In each drive of a pipe crawler, a gearbox turns a sprocket shaft that has its own bearings. This loose middle piece of the coupling passes the torque between them, and must not pass any side force.

- Gearbox side: a stainless steel tongue 11 mm wide with round ends, 17 mm across, standing 5.2 mm out of a 17 mm disc.
- Shaft side: two stainless steel dogs at right angles to the tongue, 5 mm wide and 5 long, from radius 10 to 12.5 mm.
- From the disc to the floor between the dogs: 5.5 mm.
- It turns in a 28 mm bore.
- The two axes may lie up to 0.3 mm apart.
- 2.6 N m at peak, in both directions, at 30 rpm, packed in grease.
- 40 needed a year.

The piece has to slide one way on the tongue and the other way on the dogs, so it is an Oldham ring. Both neighbours are stainless steel, which would gall against more of the same. I mill the ring from phosphor bronze.

It is 27 mm across and 5 thick, which leaves 0.5 mm all round in the bore and 0.5 mm endwise. The window is 18 x 11.05 mm: 0.05 mm of play across the tongue, and 0.5 mm of travel each way along it. Two notches, 5.05 mm wide, take the dogs.

At peak each dog pushes with 2,600 / (2 × 11.25) = 116 N. It bears on about 2.5 x 4.3 mm, so the pressure is 11 MPa, low for greased bronze. The cutter leaves 1.6 mm corners. The notches go in to radius 7.8, so their straight flanks begin at 9.4. The dogs' flanks start at 9.7, so they bear on the straight part.

CAD program (build123d, mm):

```python
"""Coupling ring. Its window slides on the tongue, and its two notches, square to that, on the dogs."""

from build123d import *

EDGE = 0.3
COUPLING_FLOAT = 0.5
COUPLING_PLAY = 0.05
COUPLING_D = 17
TONGUE_W = 11
RING_D, RING_T, RING_CORNER, NOTCH_FLOOR = 27, 5, 1.6, 7.8
DOG_W = 5
RING_WINDOW = (COUPLING_D + 2 * COUPLING_FLOAT, TONGUE_W + COUPLING_PLAY, RING_CORNER)


def ring_outline():
    with BuildSketch() as outline:
        Circle(RING_D / 2)
        with PolarLocations(NOTCH_FLOOR + RING_D / 4, 2, start_angle=90):
            RectangleRounded(RING_D / 2, DOG_W + COUPLING_PLAY, RING_CORNER, mode=Mode.SUBTRACT)
    return outline.sketch


with BuildPart() as slider:
    with BuildSketch():
        add(ring_outline())
        RectangleRounded(*RING_WINDOW, mode=Mode.SUBTRACT)
    extrude(amount=RING_T)
    chamfer(slider.faces().filter_by(Axis.Z).edges(), EDGE)

result = slider.part
```
